A robot track is driven by a helical rack, and this part holds the rack on the side of a welded beam. Datum: the beam's vertical face, and the rack's underside. The rack is 49 mm high, its pitch line must run 39 mm from the face, and its back lies 34 mm behind the pitch line. Vertical M12 screws, 125 mm apart and 14 mm in front of the rack's back, enter this part by 19 mm. The pinion's teeth reach to 34 mm from the face. Peak forces are 6.2 kN along the rack, 2.4 toward the beam and 2.2 vertically. After stress relief the beam is straight only to 2 mm, but the rack must run parallel to the rail. Our mill travels 1,300 mm. Six such parts in a row carry 8 m of rack, in seven lengths of 1,000 mm and one of 500 mm at each end; the rack's middle lies 125 mm beyond the row's. We need 240 parts a year.

The rack can only be as straight as what it leans on, so this bar is finished after welding. It starts as S235 flat bar with 4 mm of stock on top. On the straightened section the stock is milled and ground away, except for a shoulder 5 mm wide and 4 high against the beam. The tooth force pushes the rack's back onto that shoulder.

At 32 mm wide, the bar ends 2 mm short of the pinion's teeth. It is 46 mm high below the rack, which leaves solid steel under blind M12 threads 24 mm deep.

Each bar is 1,290 mm long, within one pass of the mill, and has 11 holes. At a pitch of 1,375 mm the 125 mm hole spacing runs on from bar to bar, and the rack bridges four of the five 85 mm gaps. In the middle of the other one two racks meet, and each overhangs its bar by 42.5 mm. Even with all 2.4 kN on one rack's end, 62.5 mm from its last screw, the 28 mm of steel behind the teeth bends by only 2,400 x 62.5³ / (3 x 210,000 x 49 x 28³ / 12) = 0.01 mm.

The part in OpenSCAD (millimetres):

```openscad
// Rack seat. Its shoulder, cut parallel to the rail, lines the racks up.

$fn = 96;

BEAM = 200;
RAIL_X = 460;  // rails and beams, from the middle
SEAT_STOCK = 4;
RACK_BACK_X = -355;
RACK_PITCH = 125;
RACK_HOLE_UP = 14;
RACK_SEAT_L = 1290;
RACK_SEAT_PITCH = 1375;
RACK_SEAT_W = 32;
RACK_SEAT_H = 46;
BEAM_IN = RAIL_X - BEAM / 2;
RACK_HOLE_X = RACK_BACK_X + RACK_HOLE_UP;
THREAD_D = 12;
THREAD_DEPTH = 24;
THREAD_PITCH = 1.75;
DRILL_D = 10.3;
eps = 0.01;

function row(count, pitch, middle = 0) =
    [for (k = [0 : count - 1]) middle + (k - (count - 1) / 2) * pitch];

// A blind tapped hole, down from the origin, with the drill's point below the thread.
module tapped_hole() {
    drill_depth = THREAD_DEPTH + 3 * THREAD_PITCH;
    rotate_extrude()
        polygon([
            [0, eps],
            [0, -drill_depth - 0.3 * DRILL_D],
            [DRILL_D / 2, -drill_depth],
            [DRILL_D / 2, -THREAD_DEPTH],
            [THREAD_D / 2, -THREAD_DEPTH],
            [THREAD_D / 2, eps]
        ]);
}

module seat_profile() {
    shoulder = RACK_BACK_X + BEAM_IN;
    polygon([
        [0, -RACK_SEAT_H],
        [RACK_SEAT_W, -RACK_SEAT_H],
        [RACK_SEAT_W, 0],
        [shoulder, 0],
        [shoulder, SEAT_STOCK],
        [0, SEAT_STOCK]
    ]);
}

difference() {
    rotate([90, 0, 0])
        linear_extrude(height = RACK_SEAT_L, center = true)
            seat_profile();
    for (y = row(floor(RACK_SEAT_PITCH / RACK_PITCH), RACK_PITCH))
        translate([RACK_HOLE_X + BEAM_IN, y, 0])
            tapped_hole();
}
```
